A soldering iron on a robot needs a nut that holds its tip on, and that a technician can undo by hand when it is cold. Zero is the lower end face of the iron's barrel; forward is toward the tip.

- Barrel, stainless: a 12 mm spigot for the first 4 mm back, then an M14 x 1 thread to 11.5 mm back, after a 1 mm lead-in.
- Tip sleeve: 11.5 mm outside, with a flange 12.8 mm across whose faces lie 1 mm and 4 mm forward. Pulling this flange back clamps tip, heater and insulator against the barrel.
- Nitrogen leaves the spigot by two radial 2 mm holes, 2 mm back, and must be able to flow forward to the flange's rear face.

A ring on the barrel begins 13 mm back. Stay under 22 mm diameter, as parts on the board stand close. Expect about 250 °C here. 200 a year.

The nut pulls on a narrow flange, close to a hot tip, and is undone again and again. Free-cutting 303 stainless takes the heat, expands like the barrel, so the thread doesn't slacken, and seizes less readily than 304. It is turned from bar in two chuckings.

Its front bore is 11.7 mm, which passes the 11.5 mm sleeve and catches the 12.8 mm flange on a shoulder 4 mm forward. Behind the flange the bore opens to the M14 x 1 thread. That clears the 12 mm spigot all round, and the nitrogen flows through this gap. The nut ends 10 mm back, which gives five full turns of thread and leaves 3 mm to the ring.

The rear is 19 mm across and knurled over 12 mm for the fingers. The nose steps down to 15 mm to keep clear of the board.

CAD program (CadQuery, mm):

```python
"""Sleeve nut. The barrel's lower end face lies at z = 31, and forward is -z. The knurl is not modelled."""

import cadquery as cq

BARREL_D = 14

# (diameter, z) corners
profile = [(11.7, 23), (14.4, 23), (15, 23.3), (15, 28), (18, 28), (19, 28.5), (19, 40.5), (18, 41), (BARREL_D, 41), (BARREL_D, 29.5), (13, 29.5), (13, 27), (11.7, 27)]

result = (
    cq.Workplane("XZ")
    .polyline([(d / 2, z) for d, z in profile])
    .close()
    .revolve(360, (0, 0, 0), (0, 1, 0))
)
```
